The deck of our wrapping robot is a 10 mm mild steel plate, and its left front edge is unsupported. I need something under that edge to stiffen it. Take the nose corner of the deck's underside as zero. The edge runs straight for 293 mm to the front corner of the chassis side plate, which carries on from there. The steered wheels hang from the deck 195 mm ahead of the side plate and push it up with 2.1 kN when the robot brakes.

A sliding bumper passes underneath. Its top is 54 mm below the deck's underside, and I want at least 10 mm of air over it. Nothing may stick out past the deck's edge. It's used indoors on concrete. We need 250 a year.

The edge needs depth, and there are 44 mm to use. A flat bar on edge does it: 35 mm deep, 8 mm thick and 289 mm long. By itself it has 8 × 35³ / 12 = 28,600 mm⁴, where a 100 mm wide strip of the 10 mm deck has 8,300.

It leaves 19 mm over the bumper. The bar stops 2 mm short of each end of the edge, so it clears the side plate's corner even if the parts are cut a little long. The wheels bend the deck most at the side plate, and with an open gap the edge would have only the 10 mm plate there, with its 8,300 mm⁴ per 100 mm. So a 6 mm fillet weld joins the bar's rear end to the inner face of the side plate, across the 2 mm and over the full 35 mm of depth. The gap takes 2 mm of the weld's leg, and the 4 mm left give a throat of 2.8 mm: by itself 2.8 × 35³ / 12 = 10,000 mm⁴, which more than doubles what the strip of plate has. The weld is laid from the inside, once the side plate is on. Bar and weld both lie inward of the edge, so nothing projects.

S235 matches the deck and welds to it without preparation. The piece is a plain rectangle, laser-cut from 8 mm plate, with no holes and no bends.

The part in OpenSCAD (millimetres):

```openscad
// Nose rail, for the deck's left front edge. From the nose corner, x runs back along the edge, y inward and z up.
//
// A 6 mm fillet weld joins its rear end to the side plate, across the gap of 2.

$fn = 96;

HALF_WIDTH = 358;
CHASSIS_FRONT = -385;
WALL_T = 8;
INNER = HALF_WIDTH - WALL_T;
NOSE = [-672, 290];
NOSE_RAIL_H = 35;
GAP = 2;  // at each end

edge_length = norm([CHASSIS_FRONT, INNER] - NOSE);

module rail() {
    translate([GAP, 0, -NOSE_RAIL_H])
        cube([edge_length - 2 * GAP, WALL_T, NOSE_RAIL_H]);
}

rail();
```
